Two flat bundles of robot leads pass through a curved slot in a shoulder housing. On one side they roll with the joint; on the other they must lie still. The part grips them in the slot and fills the space around them.

The slot's centre line has a radius of 92.5 mm. It is 13.5 mm wide, and its round ends are centred 20 mm along the arc on each side of the middle. Its wall is 25.5 mm deep, of which the first 13 mm on the moving side must stay free for the leads to bend. The bundles sit side by side along the arc, 14.4 mm between centres. Each is 14 mm long that way; one is 10 mm and the other 8 mm across. Their plugs, 11 by 22 mm, are already fitted. There is grease about. 300 per year.

With the plugs already on, the leads can't be threaded through a closed hole. A 0.5 mm slit therefore runs from the opening to the outer edge, and the rubber is spread to lay them in from the side.

The outline is the slot's own, made 0.4 mm larger all round. Pushing it in squeezes the opening, whose two parts are as wide as the bundles, 10 and 8 mm. That grips the leads without a clamp or a screw. Along the arc each part is 15.4 mm long, and the two run into each other. Solid rubber fills the slot's ends, which are empty once the plugs have passed.

The outline is constant through 12 mm, which fits the depth left behind the bends. It can be cut from flat sheet by a jet of plain water, without a mould; a laser would char NBR this thick and give off poisonous fumes. NBR stands the grease.

The model, in CadQuery:

```python
"""J2 cable sleeve."""

from math import cos, degrees, radians, sin
import cadquery as cq


def polar(r, angle):
    return r * cos(radians(angle)), r * sin(radians(angle))


def bow(r, width, start, end):
    """A round-ended slot along an arc about the origin."""
    cap = lambda angle, side: tuple(a + b for a, b in zip(polar(r, angle), polar(width / 2, angle + 90 * side)))
    inner, outer, middle = r - width / 2, r + width / 2, (start + end) / 2
    return (
        cq.Workplane("XY")
        .moveTo(*polar(outer, start))
        .threePointArc(polar(outer, middle), polar(outer, end))
        .threePointArc(cap(end, 1), polar(inner, end))
        .threePointArc(polar(inner, middle), polar(inner, start))
        .threePointArc(cap(start, -1), polar(outer, start))
        .close()
    )


ARM_POWER_D = 5
SIGNAL_D = 4
BAND_H = 14
BAND_W = (2 * ARM_POWER_D, 2 * SIGNAL_D)
SLOT_HALF = 20
SLEEVE_T = 12
SLEEVE_SQUEEZE = 0.4

# The milled ring room round the reducer, and the angle of the housing's slot
LOOP_R = 92.5
LOOP_WIDTH = 14
LOOP_SLOT = 200
SLOT_WIDTH = LOOP_WIDTH - 0.5
SLOT_ANGLE = degrees(SLOT_HALF / LOOP_R)
BAND_LEAVES = BAND_H / 2 + 0.2

# In the slot of J2's housing
result = bow(
    LOOP_R, SLOT_WIDTH + 2 * SLEEVE_SQUEEZE, LOOP_SLOT - SLOT_ANGLE, LOOP_SLOT + SLOT_ANGLE
).extrude(SLEEVE_T)

# The power band lies on the side on which it rolls
for s, w in zip((1, -1), BAND_W):
    band = (
        cq.Workplane("XY")
        .box(w, 2 * (BAND_LEAVES + 0.5), SLEEVE_T, centered=(True, True, False))
        .edges("|Z")
        .fillet(1)
        .translate((LOOP_R, 0, 0))
        .rotate((0, 0, 0), (0, 0, 1), LOOP_SLOT + s * degrees(BAND_LEAVES / LOOP_R))
    )
    result = result.cut(band)

slit = (
    cq.Workplane("XY")
    .box(20, 0.5, SLEEVE_T, centered=(False, True, False))
    .translate((LOOP_R, 0, 0))
    .rotate((0, 0, 0), (0, 0, 1), LOOP_SLOT)
)
result = result.cut(slit)
```
